The top section of a telescope tube holds the corrector lenses and lifts off for service. Its lowest part is a ring that joins it to the section below.

Radii from the tube's axis:
- Flange below: 400 to 468 mm, 20 mm thick, with twelve 9 mm holes on 450 mm radius, at 25° and every 30°. M8 × 30 screws come up from below.
- Two 10 mm dowels on the same radius, at 152° and 332°. They go in once the lenses are centred on the mirror below, and must stay in this ring when the section is lifted.
- Shell above: a cone of 3 mm steel sheet, 470 mm outside at its foot, narrowing upward.
- Inside 400 mm must stay open.
- Carried: about 170 kg, centred 0.3 m above the joint, with the tube anywhere from upright to 20° below level.
- One a year. The joint must go back together in the same place.

With the tube level, 170 kg at 0.3 m makes 500 N m, under 200 N for the most loaded of the twelve screws. At 20° below level part of the weight pulls on them too, and it takes about 220 N. So strength is no issue. The ring has to stay flat and give a good thread.

It is laser cut from 12 mm S235, the same kind of steel as the shell that is welded on top. The M8 screws pass 20 mm of flange and reach 10 mm into it, 1.25 times their diameter. Tapping the ring itself saves loose nuts inside the tube.

It runs from 400 mm, level with the flange's opening, to 470 mm, where the cone stands on its outer edge. The screw circle at 450 mm stays inside the shell, clear of its weld. The dowel holes lie between screws and are reamed tight, so the pins stay here and slide out of the flange below. They are reamed after welding, from below and through both rings at once, with the lenses centred and the screws tight; the flange's holes are then opened to 10 mm H7.

Screws and dowels both repeat every 180°, so by themselves they would also let the section go back half a turn round, and the lenses would then lose their centring. A spot drilled in the ring's outer edge, 3 mm across and 2 mm deep, therefore marks the dowel at 152°. The flange below needs the same spot in its own outer edge, right under this one, and its designer is asked for it. Both are drilled while the joint is closed for reaming, and the section always goes back with the two in line.

The model, in OpenSCAD:

```openscad
// Upper cone foot.

$fn = 96;

UPPER_R = 470;
UPPER_RING_T = 12;
UPPER_IN = 400;
UPPER_BOLT_R = 450;
UPPER_BOLT_D = 8;
DOWEL_D = 10 - 0.02;  // 0.02 under for one that is driven in
DOWEL_START = 152;
MARK_D = 3;  // spot on the outer edge, beside the first dowel
MARK_DEEP = 2;
eps = 0.01;

module ring_of(r, count, start = 0) {
    for (k = [0 : count - 1])
        rotate(start + 360 * k / count)
            translate([r, 0])
                children();
}

module annulus(inner, outer) {
    difference() {
        circle(r = outer, $fn = 720);
        circle(r = inner, $fn = 720);
    }
}

// The two of a flange joint, between its screws.
module dowels(r) {
    ring_of(r, 2, DOWEL_START)
        circle(d = DOWEL_D);
}

difference() {
    linear_extrude(UPPER_RING_T)
        difference() {
            annulus(UPPER_IN, UPPER_R);
            ring_of(UPPER_BOLT_R, 12, 25)
                circle(d = UPPER_BOLT_D);
            dowels(UPPER_BOLT_R);
        }

    // stands over its like on the flange below
    rotate(DOWEL_START)
        translate([UPPER_R - MARK_DEEP, 0, UPPER_RING_T / 2])
            rotate([0, 90, 0])
                cylinder(d = MARK_D, h = MARK_DEEP + eps);
}
```
